A robot vacuum's owner lifts this bin straight up out of its well; it must hold 350 ml beside the 42 ml that filter and lid take, show how full it is, and survive a fall of 0.8 m. From the floor under the middle of the wheel axle, with y to the rear: the well is 193 mm wide, from y −23.8 to 59 (57 behind the filter, where the suction duct's face stands), with its floor at 28.2 mm, a 45 degree slope along y + z = 44 (52.6 over the middle 100 mm) and a shelf at 47.2 mm; a soft lip round a 78 by 15 mm air inlet faces up and back at y 13.7, z 40.9, parallel to the slope. Inside the bin a rubber flap of 84 by 22.5 mm, glued along its upper edge, lies over the inlet and keeps the dirt in. The rear wall takes a rubber-rimmed filter of 108 by 30 mm at z 52, the lid seals at z 75 and latches 9.5 mm below that at both sides, from y 8 to 24, and a 10 mm magnet sits at x 80, y 44.5 on the bin's floor. Suction is 2,800 Pa; 300,000 a year.

Clear polycarbonate shows the dirt and is tough enough for a fall, though the drop still has to be tested. The bin copies the well: a shelf in front, a 45 degree slope and a deep rear. With 2 mm walls its inner section is about 2,630 mm². Over 181 mm that makes 476 ml, and the inlet's niche and the draft leave about 450 ml, enough after filter and lid.

The middle of the slope is set back to a flat face that lands on the soft lip as the bin comes down. The inlet through it is cut upright, 76.5 by 10.8 mm in plan. On the slope that is 15 mm long, and a plain blade of the mould can form it. Only the filter's window needs a slide.

A thickened ledge on each side gives the lid's latch an edge 9.5 mm below the rim. A low ring on the floor holds the magnet.

CAD program (build123d, mm):

```python
"""Dust bin."""

import math
from build123d import *

WALL, DRAFT = 2.2, 1
SIDES = (1, -1)  # left, right
THROAT_HALF = 44
THROAT = (6.1, 30.1)
THROAT_SIZE = (78, 15, 4)
SEAL_HIGH = 9.4
SEAL_GAP = 1.4
BIN = (92.5, -22.8, 53)
BIN_TOP = 75
BIN_LATCH = (8, 24)
BIN_LEDGE = 9.5
BIN_SLOPE = 46.6
HOOD_Z = 51
FILTER_Z = 52
FILTER_SIZE = (106, 28)
FILTER_RIM = 1
BIN_MAGNET = (80, 44.5)


def outline(points, r=0):
    """A polygon with its corners rounded to r, or to a corner's third number."""
    with BuildSketch(mode=Mode.PRIVATE) as sketch:
        Polygon(*[p[:2] for p in points], align=None)
        for p in points:
            if radius := p[2] if len(p) > 2 else r:
                fillet(sketch.vertices().sort_by_distance((*p[:2], 0))[0], radius)
    return sketch.sketch


def rect(x0, x1, y0, y1, r=0):
    return outline([(x0, y0), (x1, y0), (x1, y1), (x0, y1)], r)


def patch(at, wide, long, r=0):
    return rect(at[0] - wide / 2, at[0] + wide / 2, at[1] - long / 2, at[1] + long / 2, r)


def prism(sketch, z0, z1, draft=DRAFT, on=Plane.XY):
    """A sketch at z0, drawn to z1; it narrows that way by its draft."""
    solid = extrude(sketch, abs(z1 - z0), dir=(0, 0, 1), taper=draft, mode=Mode.PRIVATE).solid()
    return solid.mirror(Plane.XY).moved(on.location * Pos(0, 0, z0)) if z1 < z0 else solid.moved(on.location * Pos(0, 0, z0))


def pad(sketches, z0, z1, draft=DRAFT, on=Plane.XY, mode=Mode.ADD):
    add([prism(s, z0, z1, draft, on) for s in (sketches if isinstance(sketches, list) else [sketches])], mode=mode)


def pocket(sketches, z0, z1, draft=DRAFT, on=Plane.XY):
    pad(sketches, z0, z1, draft, on, Mode.SUBTRACT)


def turned(profile, arc=(0, 360)):
    """A profile of (r, z) or (r, z, corner radius), revolved about z."""
    return revolve(Plane.XZ * outline(profile), Axis.Z, arc[1] - arc[0], mode=Mode.PRIVATE).solid().rotate(Axis.Z, arc[0])


def ring(profile, spots=((0, 0),), arc=(0, 360), on=Plane.XY, mode=Mode.ADD):
    solid = turned(profile, arc)
    add([solid.moved(on.location * Pos(*spot)) for spot in spots], mode=mode)


def seal_niche(inset, top, front=-10):
    """Sets the middle of the slope back, for the soft lip; inset counts from the far side of the well's wall, which is 2.2 thick."""
    slope, half = sum(THROAT) + (SEAL_HIGH + inset) * math.sqrt(2), THROAT_HALF + 4 + inset
    return prism(outline([(-30, 20), (slope - 20, 20), (slope - top, top), (-30, top)]), -60, 60, 0, Plane.YZ) & prism(rect(-half, half, front, 40), 20, 60)


def bin_body(inset):
    with BuildPart(mode=Mode.PRIVATE) as body:
        shelf, floor, shift = 45 + WALL + inset, 26 + WALL + inset, inset * math.tan(math.radians(22.5))
        front = BIN_SLOPE - 45 - WALL + shift
        pad(rect(-BIN[0] + inset, BIN[0] - inset, BIN[1] + inset, BIN[2] - inset, 5 - inset), BIN_TOP, floor)
        pocket(outline([(-40, 20), (front + shelf - 20, 20), (front, shelf), (-18.5 + shift, shelf), (-40, shelf + 21.5 + shift)]), -110, 110, 0, Plane.YZ)
        add(seal_niche(WALL + SEAL_GAP + inset, HOOD_Z + inset, -2.5 - inset), mode=Mode.SUBTRACT)
    return body.part


def filter_window(outside=2):
    return prism(patch((0, FILTER_Z), FILTER_SIZE[0] + 2 * FILTER_RIM, FILTER_SIZE[1] + 2 * FILTER_RIM, 2 + FILTER_RIM), -BIN[2] - outside, 4 - BIN[2], 0, Plane.XZ)


def inlet_cut():
    return prism(patch((0, THROAT[0] + (SEAL_HIGH + SEAL_GAP) / math.sqrt(2)), THROAT_SIZE[0] - 1.5, 10.8, 2), 30, 52, 1)


with BuildPart() as box:
    add(bin_body(0))
    pad([rect(side * BIN[0] - 1, side * BIN[0] + 1, BIN_LATCH[0] - 2, BIN_LATCH[1] + 2) for side in SIDES], BIN_TOP, BIN_TOP - BIN_LEDGE)
    add(bin_body(2), mode=Mode.SUBTRACT)
    add(inlet_cut(), mode=Mode.SUBTRACT)
    # a cup holds the magnet
    ring([(5.1, 30), (6.6, 30), (6.6, 33), (5.4, 33), (5.1, 32.7)], [BIN_MAGNET])
    add(filter_window(), mode=Mode.SUBTRACT)

result = box.part
```
